- Outer panel on the flank of a tunnel robot. It covers the joint between a cast box and the cover above it.
- Datum: middle of the robot's length, at the underside of the cast box.
- The cover's flat face spans 266 mm to either side, from 125 up to 281 mm. The panel is bonded to it. The box's side below stands about 1 mm further back.
- A trim frame lies on the panel, 22 mm in front of the cover's face. Its opening is 119 mm high, from height 94, and 206 mm wide at the bottom, 356 at the top. Lips run along its bottom, some 300 mm long, and up the two 45 degree sides from there to height 123. They reach 20 mm back round the panel, and the inside of the bottom one lies at height 62.
- Two 10 mm spacers run from the box to the frame at ±92 mm, height 78. A 12 mm service port sits at -154, height 242.
- A tag reader behind must read through the panel.
- Drips, dust, no load. 160 a year.

Radio must pass, so metal is out. ABS of 2.5 mm, vacuum formed over a raised tool, is light, bonds well to the cover and keeps tooling low at 160 a year.

The panel is a shallow tray, 520 mm long and 22 mm deep. It runs from height 62 to 280, so it overlaps the joint by 60 mm below along its middle 300 mm. From there its lower edge rises at 45 degrees, and over the last 50 mm at each end the overlap is only 3 mm. Its ends and top slope at 45 degrees, down to the edge of the cover's flat face. The lower sides stand nearly square, with 4 degrees of draft so that the panel leaves the tool. They fit inside the frame's lips, with 0.6 mm to spare at the lips' tips.

Behind the frame's opening the middle is pushed back by 19.5 mm, until its floor lies on the cover. That floor is the main bonding face, and it also stiffens the thin front. Its sides slope at about 42 degrees, which keeps the sheet from thinning in the corners.

The spacers pass through 11 mm holes, and the port through one of 16 mm, so neither has to line up exactly.

CAD program (CadQuery, mm):

```python
"""Side panel. x and y count from the brief's datum, with y up; z = 0 is the back, which is bonded to the cover."""

import math
import cadquery as cq


def pair(x, y=0):
    return [(-x, y), (x, y)]


TRIM_SCREWS = pair(92, 78)
PORT_AT, PORT_D = (-154, 242), 12
PANEL_H = 22
PANEL_WALL = 2.5
PANEL_BLEND = 4
PANEL_DRAFT = 4
TRIM_HALF = [(152, 60), (215, 123), (238, 123), (238, 238), (218, 258)]
WINDOW_HALF, WINDOW_R, RECESS_SLOPE = [(103, 94), (178, 176), (178, 213)], 10, 0.9
TRIM_T = 2
TRIM_SPACER_D = 10


def corner(a, b, c, r):
    """Start, middle and end of the arc that rounds the corner b."""
    u, v = (a - b).normalized(), (c - b).normalized()
    half = u.getAngle(v) / 2
    return b + u * (r / math.tan(half)), b + (u + v).normalized() * (r / math.sin(half) - r), b + v * (r / math.tan(half))


def outline(points, z):
    """A wire at height z through (x, y, r) points; r rounds that corner."""
    at = [cq.Vector(x, y) for x, y, r in points]
    wire = cq.Workplane("XY", origin=(0, 0, z))
    for k, (x, y, r) in enumerate(points):
        start, middle, end = corner(at[k - 1], at[k], at[(k + 1) % len(at)], r)
        wire = wire.lineTo(start.x, start.y) if k else wire.moveTo(start.x, start.y)
        wire = wire.threePointArc(middle, end)
    return wire.close().val()


def both_sides(half):
    return half + [(-x, y) for x, y in half[::-1]]


def moved_out(points, by):
    """An anticlockwise polygon with each side moved outward by its own distance."""
    out = []
    for k, b in enumerate(points):
        a, c = points[k - 1], points[(k + 1) % len(points)]
        n, m = [cq.Vector(q[1] - p[1], p[0] - q[0]).normalized() for p, q in ((a, b), (b, c))]
        det = n.x * m.y - n.y * m.x
        out.append((b[0] + (by[k - 1] * m.y - by[k] * n.y) / det, b[1] + (by[k] * n.x - by[k - 1] * m.x) / det))
    return out


TRIM_BEND = 2 * TRIM_T
TRIM_LIPS = [1, 0, 0, 0, 0, 0, 0, 0, 1, 1]  # the sides on which the trim frame has a lip
TRIM_FACE = moved_out(both_sides(TRIM_HALF), [-TRIM_BEND * lip for lip in TRIM_LIPS])


def panel_form(wall=0, foot=0):
    """The side panel's outside, or the tool that it is drawn over; z points out of the robot."""
    steep = math.tan(math.radians(PANEL_DRAFT))
    slopes = [steep, steep, 1, 1, 1, 1, 1, steep, steep, steep]
    radii = [14 - wall, 8 + wall, 8 - wall, 14 - wall, 14 - wall]

    def rim(z):
        points = moved_out(TRIM_FACE, [s * (PANEL_H - z) - wall * math.hypot(1, s) for s in slopes])
        return outline([(*p, r) for p, r in zip(points, radii + radii[::-1])], z)

    def recess(z):
        points = moved_out(both_sides(WINDOW_HALF), [wall * math.hypot(1, RECESS_SLOPE) - (PANEL_H - z) * RECESS_SLOPE] * 6)
        return outline([(*p, WINDOW_R - 3 + 0.7 * wall) for p in points], z)

    body = cq.Solid.makeLoft([rim(foot), rim(PANEL_H - wall)], ruled=True)
    window = cq.Solid.makeLoft([recess(PANEL_WALL - wall), recess(PANEL_H + 1)], ruled=True)
    return cq.Workplane(obj=body).cut(cq.Workplane(obj=window)).faces(">Z").edges().fillet(PANEL_BLEND - wall)


screw_holes = cq.Workplane("XY").pushPoints(TRIM_SCREWS).circle((TRIM_SPACER_D + 1) / 2).extrude(PANEL_H)
port_hole = cq.Workplane("XY").pushPoints([PORT_AT]).circle((PORT_D + 4) / 2).extrude(PANEL_H)

result = panel_form().cut(panel_form(PANEL_WALL, -1)).cut(screw_holes).cut(port_hole)
```
